Each rented gripper must show its ratings, wire colours and serial number where the person wiring it looks, on the end face with the cable. That face is anodised aluminium, 42 mm wide with upright corners rounded to 3, and 80 high. The cable gland is centred 25 above its lower edge and is 16.2 across its corners. The marking is handled, rubbed and wiped between hires, indoors. 800 grippers are built a year, with one each.

The flat part of the face is 36 wide, and above the gland it is free from about 33 up to 80. A label of 32 x 21 keeps 2 from the rounding on each side, so no edge lies on a curve where it would lift. Its middle goes 46.5 up, which puts the wire colours just above the cable.

White PET, 0.1 thick, bears wiping better than paper and gives dark print good contrast. It is cut from sheet on a steel-rule die and is self-adhesive. Corners of radius 2 give a cloth or a fingernail less to catch than square ones.

The part in build123d (millimetres):

```python
"""Label."""

from build123d import *

LABEL = (32, 21)
LABEL_R = 2
LABEL_T = 0.1

with BuildPart() as label:
    with BuildSketch():
        RectangleRounded(*LABEL, LABEL_R)
    extrude(amount=LABEL_T)

result = label.part
```
